This plate is the jaw of a hand-operated brake caliper spreader and presses pistons back into their bores. Datum: the screw axis and the flange seat behind the plate, z = 0.

The 32 mm flange pushes on the plate's back. From it rises a hexagon, 17.2 mm across flats with corners turned to 19.2 mm, up to z = 1.55; it must stop the plate turning. Next comes a groove for a DIN 471 17 x 1 circlip, whose lugs reach 24 mm across. The neck ends at z = 3.85. Nothing may stand above the pressing face, which may lie at z = 5 at most.

Pistons are 30 to 50 mm across, in rows up to 100 mm long. The caliper mouth is 130 x 65 mm. Thrust is 3.6 kN in work and 8.5 kN on a seized piston. We need 40,000 a year, two per tool.

The neck and circlip have to disappear below a flat face, so I take a 4 mm plate and mill a recess 25 mm across and 2.5 mm deep. That clears the lugs, leaves the neck 0.15 mm down, and still lets a 30 mm piston's rim bear outside it. The 1.5 mm floor fits under the circlip with 0.05 to 0.15 mm of play. The flange backs the plate for 3.5 mm beyond the recess, so the thin floor does not carry the thrust alone.

The outline is 116 x 55 mm over four ears, 40 mm at the waist and 30 mm at the ends. The hexagon hole is 17.4 mm across flats with 2 mm corner radii. There are also two 5.5 mm holes.

It is C45, blanked from the back so that the hexagon's smooth cut lies there, then hardened to about 45 HRC and blackened. I expect yielding from 8.6 kN on supports 50 mm apart, barely above the full load, so this needs a test.

The model, in CadQuery:

```python
"""Pressure plate. Inner face on z = 0; the recess is in the working face."""

import math
import cadquery as cq

PLATE_L = 116
PLATE_T = 4
PLATE_END, PLATE_WAIST = 30, 40  # height at the ends and in the middle
EAR, EAR_ROOT = (32.8, 28.3), (27.3, 21.2)
PLATE_CORNER, PLATE_NOTCH = 3, 2
PIN_HOLE, PIN_AT = 5.5, (45, -13)
RECESS_D, RECESS_DEPTH = 25, 2.5
FLOOR = PLATE_T - RECESS_DEPTH
HEX_FLATS = 17.2
HEX_PLAY, HEX_CORNER = 0.2, 2  # the plate's hole, which the circlip covers all round


def mirrored(half):
    """A half outline above the x axis, and its mirror image below."""
    return [*half, *[(x, -y) for x, y in reversed(half) if y]]


def near(points):
    return lambda e: any(math.dist((abs(e.Center().x), abs(e.Center().y)), p) < 0.01 for p in points)


def plate_blank():
    corner = (PLATE_L / 2, PLATE_END / 2)
    end = mirrored([EAR_ROOT, EAR, corner])
    other_end = [(-x, y) for x, y in reversed(end)]
    return (
        cq.Workplane("XY")
        .moveTo(*other_end[-1])
        .threePointArc((0, PLATE_WAIST / 2), end[0])
        .polyline(end[1:], includeCurrent=True)
        .threePointArc((0, -PLATE_WAIST / 2), other_end[0])
        .polyline(other_end[1:-1], includeCurrent=True)
        .close()
        .extrude(PLATE_T)
        .edges("|Z").filter(near([EAR, corner])).fillet(PLATE_CORNER)
        .edges("|Z").filter(near([EAR_ROOT])).fillet(PLATE_NOTCH)
    )


def hexagon(flats, height, corner):
    return (
        cq.Workplane("XY")
        .polygon(6, flats / math.cos(math.pi / 6))
        .extrude(height)
        .edges("|Z").fillet(corner)
    )


pin_holes = (
    cq.Workplane("XY")
    .pushPoints([PIN_AT, (-PIN_AT[0], -PIN_AT[1])])
    .circle(PIN_HOLE / 2)
    .extrude(PLATE_T)
)
recess = cq.Workplane("XY", origin=(0, 0, FLOOR)).circle(RECESS_D / 2).extrude(RECESS_DEPTH)

result = (
    plate_blank()
    .cut(hexagon(HEX_FLATS + HEX_PLAY, PLATE_T, HEX_CORNER))
    .cut(pin_holes)
    .cut(recess)
)
```
